Behind the drive wheels of an indoor robot sits a low equipment box, and this part closes its two sides and rear. Datum: the floor midway between the wheels, y to the rear. Posts inside it have outer faces at x ±155.9 and y 258.9. A sensor holder of 21.9 mm radius is bonded into each rear corner, about x ±134 and y 237. At the front it meets round wheel covers of 86 mm radius about an axis 78 mm up. The lid's skirt hangs outside it down to 107 mm, and the lid's inside top is at 137.5 mm. The rear holds a snap-in switch of 30 × 11 mm at x 85 and an M8 charging socket at x 118, both 88 mm up. A brake lever 8 mm wide and 9 mm high passes through at 36 mm; it pivots at y 214 and swings 18° each way. A 15 W computer inside needs air. The posts carry the lid's load. A wiring fault at 25 V must not set the wall alight. The robot crosses 10 mm sills; 150 are built yearly.

All the openings lie in flat faces, so the cheapest route is one strip, cut flat on a router with a 3 mm cutter and bent hot round two corners. The switch opening's corners are filed square. It needs a bending form but no mould. Flame-retardant ABS, 3 mm thick, answers the risk from the wiring and bonds well to the posts. It must not be cut by laser, which chars it and drives out toxic fumes.

The strip's inside lies at x ±156 and y 259, which leaves 0.1 mm for adhesive. The corners have a 25 mm outside radius and 22 mm inside, which leaves the sensor holders the same 0.1 mm. The wall runs from 20 mm above the floor, twice the sill's height, to 128 mm, so the lid's skirt overlaps it by 21 mm. Both ends are cut to an 86.4 mm radius and follow the wheel covers with a 0.4 mm gap.

Eleven upright slots, 46 × 3.5 mm, give the computer about 17 cm² of vent. The lever needs about 40 mm of width at the wall and gets a slot of 54 × 11 mm. Switch and socket have 0.1 mm of room on each side.

CAD program (CadQuery, mm):

```python
"""Box wall. One strip round the sides and the rear; its ends meet the round wheel covers."""

import cadquery as cq

SEAM = 0.4
ROLLER_R = 86
ROLLER_Z = 78
ROLLER_X = 188
DECK_END = 60
BOX_X, BOX_Y, BOX_R, BOX_Z, BOX_TOP, BOX_T = 159, 262, 25, 20, 128, 3
SWITCH_AT, SWITCH, SOCKET_AT, SOCKET_D = (85, BOX_Y, 88), (30, 11, 25), (118, BOX_Y, 88), 8
PLATE_Z = 22
PLATE_T = 3
FLOOR = PLATE_Z + PLATE_T
RELEASE = (44, 58, 22)
LEVER_SLOT = (54, 11)
LEVER_Z = FLOOR + RELEASE[2] / 2


def barrel(r, half):
    """A cylinder on the wheel covers' axis."""
    return cq.Workplane("YZ", origin=(0, 0, ROLLER_Z)).circle(r).extrude(half, both=True)


wall = (
    cq.Workplane("XY", origin=(0, 0, BOX_Z))
    .box(2 * BOX_X, 2 * BOX_Y, BOX_TOP - BOX_Z, centered=(True, True, False))
    .edges("|Z")
    .fillet(BOX_R)
    .faces("|Z")
    .shell(-BOX_T)
)
front = cq.Workplane("XY", origin=(0, DECK_END - BOX_Y, BOX_Z)).box(
    2 * BOX_X, 2 * BOX_Y, BOX_TOP, centered=(True, True, False)
)
wall = wall.cut(front).cut(barrel(ROLLER_R + SEAM, ROLLER_X))

# vents, charging socket, main switch and brake release
rear = cq.Workplane("XZ", origin=(0, BOX_Y, 0))
vents = rear.center(0, 72).rarray(9, 1, 11, 1).slot2D(46, 3.5, 90).extrude(BOX_T)
socket = rear.pushPoints([SOCKET_AT[::2]]).circle(SOCKET_D / 2 + 0.1).extrude(BOX_T)
switch = rear.pushPoints([SWITCH_AT[::2]]).rect(SWITCH[0] + 0.2, SWITCH[1] + 0.2).extrude(BOX_T)
lever = rear.center(0, LEVER_Z).rect(*LEVER_SLOT).extrude(BOX_T).edges("|Y").fillet(2)

result = wall.cut(vents).cut(socket).cut(switch).cut(lever)
```
